At the top of each of a vehicle's four suspension units, a coil spring pushes against a plate on the damper's rod. Take the spring's end face as datum. The springs are 66 mm inside and 88 or 89 mm outside. The rod is M12 here, and its 26 mm collar ends 7 mm below the datum. A foam buffer, 48 mm across, presses up at the same level. From above, a sleeve at least 18 mm across holds the plate down, 5 mm over the datum. At full bump the coil gives 4.3 kN and the buffer 4 kN. Stay within 52 mm of the axis. Road spray; 800 a year.

Both springs share an inside diameter, so one plate fits all four places. A spigot of 65.4 mm centres the coil with 0.3 mm of play a side and reaches down 7 mm to the rod's collar. The flange is 92 mm across, wider than either coil.

The plate is held only near its middle, so that is where it must be thick: 12 mm through spigot and flange. Taking the support as a point, coil and buffer bend the section through the bore with about 76 Nm. Over 53 × 12² / 6 = 1,280 mm³ this is 59 MPa, well within 6061-T6. Outside the spigot 5 mm is enough, since the coil presses only 6 mm from its edge.

The bore of 12.2 mm slides over the thread. The part is turned from a sawn disc and anodised against spray.

The part in build123d (millimetres):

```python
"""Spring seat."""

import math
from build123d import *

SPRING_BORE = 66
SPIGOT_L = 7
SPRING_SEAT = [(6.1, -SPIGOT_L), (SPRING_BORE / 2 - 0.3, -SPIGOT_L), (SPRING_BORE / 2 - 0.3, 0), (46, 0), (46, 5), (6.1, 5)]


def outline(points):
    """A face through corners (x, y) or (x, y, radius)."""
    edges, runs = [], []
    for before, corner, after in zip(points[-1:] + points[:-1], points, points[1:] + points[:1]):
        p = Vector(*corner[:2])
        a, b = (Vector(*before[:2]) - p).normalized(), (Vector(*after[:2]) - p).normalized()
        radius, half = corner[2] if len(corner) > 2 else 0, math.acos(max(-1, min(1, a.dot(b)))) / 2
        reach = radius / math.tan(half)
        runs.append((p + a * reach, p + (a + b).normalized() * (radius / math.sin(half) - radius) if radius else None, p + b * reach))
    for (start, middle, end), following in zip(runs, runs[1:] + runs[:1]):
        edges += [Edge.make_three_point_arc(start, middle, end)] if middle is not None else []
        edges += [Edge.make_line(end, following[0])] if (following[0] - end).length > 1e-6 else []
    face = Face(Wire(edges))
    return face if face.normal_at().Z > 0 else -face


def broken(profile, size=0.5):
    """A turned profile (radius, z) with a lead-in chamfer on each outside corner."""
    points = []
    for a, p, b in zip(profile[-1:] + profile[:-1], profile, profile[1:] + profile[:1]):
        u, v = Vector(*a[:2]) - Vector(*p[:2]), Vector(*b[:2]) - Vector(*p[:2])
        if len(p) == 2 and p[0] > 0 and v.cross(u).Z > 0 and abs(u.dot(v)) < 1e-9 and min(u.length, v.length) > 2.2 * size:
            points += [(p[0] + w.X * size, p[1] + w.Y * size) for w in (u.normalized(), v.normalized())]
        else:
            points.append(p)
    return points


def turn_about_z(profile, mode=Mode.ADD):
    revolve(Plane.XZ * outline(profile), Axis.Z, mode=mode)


profile = SPRING_SEAT

with BuildPart() as part:
    turn_about_z(broken(profile))

result = part.part
```
